A robot's wrist bends about two axes that cross at one point, square to each other. The small block at that point is yours: two a robot, 100 a year.

Along x, the forearm holds you between two prongs 12.2 mm apart, on a 5.98 mm pin. Along y, the hand's two lugs stand 12.2 mm apart, on a 4 mm ground pin. Both pins run right through. They turn in bushes in the prongs and lugs, so they must stay still in your part. The thicker pin has a 4.1 mm cross hole in its middle, through which the thinner one passes.

Both axes swing 45 degrees each way. The two actuators that move the hand push with up to 1.1 kN together, and all of that comes back through the block. The drive that rolls the forearm also turns the hand through the block, with up to 14 N m. The wrist works dry and is not lubricated.

Two bores crossing in a 12 mm block leave little metal, so I choose 42CrMo4 and not aluminium. The block is 12 x 12 mm between prongs and lugs, with 0.1 mm free on each side, and 10 mm high. That leaves 2 mm over and under the larger bore.

The 4 mm pin is pressed into a 3.98 mm bore. It passes through the cross hole of the other pin and locks it, so the 6 mm bore can be a sliding fit and no further fastener is needed.

Where the bores cross, the thin pin loses its support over 6 mm and bears on 3 mm at each end: 1,100 / (2 x 3 x 4) = 46 MPa, which is easy for this steel. The forearm's twist weighs more, and most when the hand is bent 45 degrees about x: the block then leans with it, and must carry 14 / cos 45° = 19.8 N m to pass on 14 N m about the forearm. The middles of those two 3 mm seats are 9 mm apart, so this puts 19,800 / 9 = 2,200 N on each: 2,200 / (3 x 4) = 183 MPa. The push acts square to that, and both together make at most 189 MPa, which 42CrMo4 still bears well.

It is a plain block with two holes, milled from bar. What matters is that the bores meet at the centre, because the thin pin has only 0.1 mm of play in the cross hole.

CAD program (CadQuery, mm):

```python
"""Wrist cross."""

import cadquery as cq

WRIST_CUBE = 12
PITCH_BUSH = (6, 8, 4)
FLEX_BUSH = (4, 5.5, 4)
SEAT = 0.02

result = (
    cq.Workplane("XY")
    .box(WRIST_CUBE, WRIST_CUBE, WRIST_CUBE - 2)
    .faces(">X")
    .workplane(origin=(0, 0, 0))
    .hole(PITCH_BUSH[0])
    .faces(">Y")
    .workplane(origin=(0, 0, 0))
    .hole(FLEX_BUSH[0] - SEAT)
)
```
